A satellite navigation antenna has to look over the stop button on a robot's roof. Design the housing that lifts and covers it. It stands on the rear of the head, in rain and sun.

Datum: the roof's surface on the housing's upright axis. The roof is a curved plastic shell that falls to the rear by about 30° there. The antenna is a disc, 64 mm across and 14 mm high, with a lead at its underside; its top must be about 122 mm above the datum. The lead goes down through a 20 mm hole in the roof, on the axis. The stop button's housing begins 74 mm ahead of the axis. Farther ahead, 268 mm from axis to axis, a camera turret 106 mm across rises to 288 mm above the datum; the antenna has to look past it. Metal or carbon over the antenna would blind it. There is no load beyond wind and a careless hand. We build 120 robots a year, with one each.

The antenna must be covered by something that radio passes, so the housing is plastic throughout: a hollow, slightly conical cap of 3 mm resin, closed at the top.

It is 88 mm across at the top and widens downward by 4° a side. The 9 mm outer edge radius becomes 6 mm inside, which leaves a flat of about 70 mm under the top, enough to glue the 64 mm disc against it. There it has the widest view, with only 3 mm of plastic above. The turret still hides the sky straight ahead up to about 33°, in a sector some 23° wide. The lead drops through the open foot to the hole in the roof.

The foot is cut to the roof's own curve with 0.15 mm for adhesive, so it needs no flange or screws, and no screw hole can leak. Such a foot, different all the way round, suits a printer. Paint protects the resin from the sun.

The model, in CadQuery:

```python
"""The antenna's housing, in its place on the robot: X forward, Y left, Z up, from the ground midway between the wheels.
The datum on the roof lies at x = -435, y = 0, z = 1046."""

import math
import cadquery as cq

WALL = 3
BOND = 0.15
DRAFT = 3
FACE_X = 203
SEAM_Z = 895
LEAN = 7.5
SEAM_RISE = 5
HEAD = [  # station, crown, chin, half width, fullness above and below the seam
    (211, 1120, 666, 261, 2.25, 3.4),
    (197, 1128, 650, 266, 2.25, 3.4),
    (170, 1138, 629, 270, 2.28, 3.3),
    (120, 1149, 611, 272, 2.3, 3.1),
    (40, 1156, 606, 271, 2.3, 2.9),
    (-70, 1154, 620, 266, 2.3, 2.7),
    (-190, 1139, 670, 252, 2.3, 2.55),
    (-300, 1111, 742, 230, 2.4, 2.4),
    (-390, 1075, 812, 194, 2.5, 2.2),
    (-455, 1038, 874, 140, 2.55, 2.05),
    (-494, 1002, 920, 72, 2.4, 2),
    (-508, 966, 949, 11, 2, 2)]
LEAN_FADES = (40, -390)  # between these stations the sections swing square to the seam
STUB_X = -435
STUB_Z = 1171
STUB_D, STUB_DRAFT = 88, 4


def running(steps):
    """The distance run at the start and after each step."""
    run = [0]
    for step in steps:
        run.append(run[-1] + step)
    return run


def step_at(run, s):
    """The index of the step in which the distance s falls."""
    return min(sum(r <= s for r in run), len(run) - 1) - 1


def fair(rows, count):
    """Rows at even steps, on smooth curves through the given ones."""
    steps = [math.hypot(b[0] - a[0], max(abs(v - u) for u, v in zip(a[1:4], b[1:4]))) for a, b in zip(rows, rows[1:])]
    rates = [[(v - u) / h for u, v in zip(a, b)] for a, b, h in zip(rows, rows[1:], steps)]
    inner = [[(p * k + q * h) / (h + k) if p * q else 0 for p, q in zip(a, b)] for a, b, h, k in zip(rates, rates[1:], steps, steps[1:])]
    slopes = [[1.5 * r - s / 2 for r, s in zip(rates[0], inner[0])], *inner, [1.5 * r - s / 2 for r, s in zip(rates[-1], inner[-1])]]
    run, out = running(steps), []
    for i in range(count):
        s = run[-1] * i / (count - 1)
        k = step_at(run, s)
        h, t = steps[k], (s - run[k]) / steps[k]
        out.append([(1 + 2 * t) * (1 - t) ** 2 * a + t * (1 - t) ** 2 * h * p + t * t * (3 - 2 * t) * b + t * t * (t - 1) * h * q
                    for a, b, p, q in zip(rows[k], rows[k + 1], slopes[k], slopes[k + 1])])
    return out


def quarter(fullness):
    """A quarter of a unit oval: 2 is an ellipse, 4 nearly square."""
    for k in range(121):
        c, s = abs(math.cos(k * math.pi / 240)), math.sin(k * math.pi / 240)
        r = (c ** fullness + s ** fullness) ** (-1 / fullness)
        yield c * r, s * r


def spaced(line, count):
    run, out = running(math.dist(a, b) for a, b in zip(line, line[1:])), []
    for i in range(count + 1):
        s = run[-1] * i / count
        k = step_at(run, s)
        out.append(tuple(a + (b - a) * (s - run[k]) / (run[k + 1] - run[k]) for a, b in zip(line[k], line[k + 1])))
    return out


def ease(t):
    t = min(max(t, 0), 1)
    return t * t * (3 - 2 * t)


def whole(half):
    """A left half outline, closed by its mirror image."""
    return [*half, *((p[0], -p[1], *p[2:]) for p in half[-2:0:-1])]


def patches(ring, span):
    """A smooth closed curve through the points, as edges of span points each."""
    count = len(ring)
    ways = [((ring[(i + 1) % count] - ring[i - 1]) * 8 - ring[(i + 2) % count] + ring[i - 2]) / 12 for i in range(count)]
    runs = [[i % count for i in range(first, first + span + 1)] for first in range(span // 2, count, span)]
    return [cq.Edge.makeSpline([ring[i] for i in run], tangents=[ways[run[0]], ways[run[-1]]],
                               parameters=list(range(span + 1)), scale=False) for run in runs]


def skin(halves, wall=0, span=14):
    """A smooth symmetric solid, lofted through half outlines in patches of span points; with a wall, the room inside it."""
    rings, wires = [[cq.Vector(*p) for p in whole(half)] for half in halves], []
    count = len(rings[0])
    for k, ring in enumerate(rings):
        if wall:
            before, after = rings[max(k - 1, 0)], rings[min(k + 1, len(rings) - 1)]
            normals = [(ring[(i + 1) % count] - ring[i - 1]).cross(after[i] - before[i]).normalized() for i in range(count)]
            if k in (0, len(rings) - 1):  # the ends stay flat
                axis = (ring[count // 2] - ring[0]).cross(ring[3 * count // 4] - ring[count // 4]).normalized()
                rise = sum(n.dot(axis) for n in normals) / count
                normals = [n + axis * (rise - n.dot(axis)) for n in normals]
            ring = [p - n * wall for p, n in zip(ring, normals)]
        wires.append(cq.Wire.assembleEdges(patches(ring, span)))
    return cq.Solid.makeLoft(wires)


def slope(degrees):
    return math.tan(math.radians(degrees))


def away(distance, soft):
    """How far a point lies from a centre line, rounded off near that line."""
    return math.hypot(distance, soft) - soft


def station(row, count=35):
    """Half the outline of the head, from crown to chin: in front it leans as the face does, and it is widest at the seam."""
    x, crown, chin, half, above, below = row
    seam = SEAM_Z + (FACE_X - x) * slope(SEAM_RISE)
    line = [(s, (crown - seam) * c) for c, s in quarter(above)] + [(s, (chin - seam) * c) for c, s in quarter(below)][-2::-1]
    lean = LEAN - (LEAN + SEAM_RISE) * ease((LEAN_FADES[0] - x) / (LEAN_FADES[0] - LEAN_FADES[1]))
    return [(x - h * slope(lean), y, seam + h) for y, h in spaced([((half - slope(DRAFT) * away(h, 10)) * s, h) for s, h in line], count)]


def head_skin(wall=0):
    return skin([station(row) for row in fair(HEAD, 36)], wall)


def stub_solid(wall):
    radius = STUB_D / 2 - wall
    return (
        cq.Workplane("XZ", origin=(STUB_X, 0, STUB_Z - wall))
        .polyline([(0, 0), (0, -190), (radius + 190 * slope(STUB_DRAFT), -190), (radius, 0)])
        .close()
        .revolve(360, (0, 0), (0, 1))
        .faces(">Z").edges()
        .fillet(3 * WALL - wall)
    )


def make_stub():
    return stub_solid(0).cut(stub_solid(WALL)).cut(head_skin(-BOND)).solids(">Z")


result = make_stub()
```
